The small display of our UPS should show its state by a green line of light all round its edge. Please design the ring that carries this light.

Take the display's centre as datum, with z forward from the ring's rear face. Behind the ring lies the rim of the display's housing, 70 mm square with corners of 5 mm radius, and open over 63.8 mm square. The front plate has the same outline and starts at z 2. Ribs on its back reach 32.7 mm out from the centre on all four sides, to z 0.2, and should centre the ring. There is one rib 50 mm long on the left and one on the right, and two of 10 mm each above and below. Housing, plate and ribs are opaque. Four lamps sit inside at x ±29.5, y ±22.5, on a board 5.7 mm behind the ring.

The display stands in a window with a gap of 2 mm round it, where the glow is seen. Posts on the front plate take the pull of the screws, so the ring is hardly loaded. The room is at up to 40 °C. Make 4,000 a year.

Light from four lamps has to cross the ring and leave at its outer edge, so the material must pass light. I choose green polycarbonate in a light-scattering grade: it colours the glow by itself and spreads it, and it is tough enough for so thin a frame to be handled.

The outline, 70 mm square with 5 mm corners, is flush with housing and front plate. The thickness of 2 mm fills the gap between them.

I make the frame 2 mm wide. Its inner edge then lies 33 mm from the centre, 0.3 mm outside the ribs, which centre it without force. Its whole width rests on the housing's rim, which reaches in to 31.9 mm and, with the bevel that I ask for below, is flat from 32.9 mm outward. A narrow frame also loses little light on the way through.

Light can enter only at the inner edge, and ribs that reach z 0.2 cover 1.8 of its 2 mm height: 50 mm on the left and on the right and two lengths of 10 mm above and below would stay all but dark. I therefore ask the front plate's designer to end the ribs at z 1.2; the 0.8 mm that is left of them still centres the ring.

On the left and right the housing's rim is in the way too. Its edge lies 2.4 mm outward of the lamps and 5.7 mm ahead of their board, so a ray that clears it has climbed to z 2.6 at the ring, and misses it. I ask the housing's designer for a bevel of 1 x 1 mm on the rim's inner edge; the lamps then shine under the ribs and strike the ring from z 1.2 to 1.8. The line of light is closed only with both changes. The middle of each side is 22.5 mm or more along from the nearest lamps and gets far less light than the stretches beside them, so a first sample must show whether the line is even between the lamps.

The inner corners have a radius of 3 mm, so the wall is 2 mm wide there too; it cools evenly in the mould and the line of light keeps its width.

Injection moulding suits 4,000 a year. The gate sits on the lower side, where its mark is least seen.

The model, in build123d:

```python
"""Light ring."""

from build123d import *

POD = 70
POD_R = 5
RING_T = 2
RING_W = 2


def panel(plane, w, h, r=0, spots=((0, 0),)):
    """Rectangles about the spots, with rounded corners if r is given."""
    with BuildSketch(plane) as sketch:
        with Locations(*spots):
            RectangleRounded(w, h, r) if r else Rectangle(w, h)
    return sketch.sketch


with BuildPart() as ring:
    extrude(panel(Plane.XY, POD, POD, POD_R), RING_T)
    extrude(panel(Plane.XY, POD - 2 * RING_W, POD - 2 * RING_W, POD_R - RING_W), RING_T, mode=Mode.SUBTRACT)

result = ring.part
```
